Inside a robot's hull stands an open-topped aluminium control box, 280 × 400 mm outside and 110 mm high. It needs a cover against dust and dripping condensation.

Heights count from the box's outer bottom face. Two pillars stand on the box's lengthwise centreline, 185 mm either side of its middle. Their tops are at 112 mm and have M4 threads. Cable grommets, 52 mm across and centred at 52.5 mm, stand 3 mm out of the two 400 mm long walls.

The cover goes on last, from above, when all leads are plugged in and the box's sides can no longer be reached. It carries nothing but sees constant shaking. One per robot, 30 robots a year.

Since only the top can be reached, the lid is a shallow pan that drops over the box and is held by two M4 screws on the pillars. I laser-cut and fold it from 2 mm 5052, the same metal family as the box.

It measures 285 × 405 mm outside, which leaves 0.5 mm of play on each side of the box. That lets it drop on without prying, yet it cannot wander far. The lid rests on the pillars, 2 mm above the box's rim, so screwing it down doesn't depend on four folded edges being level.

The sides are 28 mm deep and overlap the box by 24 mm, so drips run off outside. They end 86 mm above the box's bottom, 7.5 mm clear of the grommets. The corners are left unwelded, which is enough against drips in a closed hull.

CAD program (CadQuery, mm):

```python
"""Box lid. Screwed from above on to two pillars, once the leads are plugged in.

Drawn upside down: z = 0 is its top face, which lies 114 mm above the box's bottom, and +Z points down into the box."""

import cadquery as cq

BOX, BOX_AT, BOX_T, BOX_LID_H, BOX_LID_PLAY = (280, 400, 110), (490, 100), 2, 24, 0.5
PILLARS = [(BOX_AT[0], BOX_AT[1] + s * 185) for s in (-1, 1)]
CLEAR = {3: 3.4, 4: 4.5, 5: 5.5, 6: 6.6, 8: 9, 10: 11, 12: 13.5}  # ISO 273 clearance holes


def around(at, places):
    return [(at[0] + u, at[1] + v) for u, v in places]


def folded_sheet(plane, across, along, height, t):
    """A sheet of thickness t with two sides folded up, with inside radius t at the bends."""
    a = across / 2
    sheet = (
        cq.Workplane(plane)
        .moveTo(-a, height)
        .lineTo(-a, 2 * t)
        .tangentArcPoint((-a + 2 * t, 0), relative=False)
        .lineTo(a - 2 * t, 0)
        .tangentArcPoint((a, 2 * t), relative=False)
        .lineTo(a, height)
        .lineTo(a - t, height)
        .lineTo(a - t, 2 * t)
        .tangentArcPoint((a - 2 * t, t), relative=False)
        .lineTo(-a + 2 * t, t)
        .tangentArcPoint((-a + t, 2 * t), relative=False)
        .lineTo(-a + t, height)
        .close()
        .extrude(along / 2 - 2 * t, both=True)
    )
    u = (across - t) / 2
    sides = (  # the sides run on into the corners
        cq.Workplane(plane)
        .pushPoints([(-u, (height + 3 * t) / 2), (u, (height + 3 * t) / 2)])
        .rect(t, height - 3 * t)
        .extrude(along / 2 - t - 0.3, both=True)
    )
    return sheet.union(sides)


def pan(length, width, height, t):
    """A sheet with four sides folded up, its outside at z = 0."""
    return folded_sheet("XZ", length, width, height, t).union(folded_sheet("YZ", width, length, height, t))


def in_box(places):
    return around((-BOX_AT[0], -BOX_AT[1]), places)


length, width = (size + 2 * (BOX_T + BOX_LID_PLAY) for size in BOX[:2])

holes = cq.Workplane("XY").pushPoints(in_box(PILLARS)).circle(CLEAR[4] / 2).extrude(1.5 * BOX_T, both=True)

result = pan(length, width, BOX_LID_H + 2 * BOX_T, BOX_T).cut(holes)
```
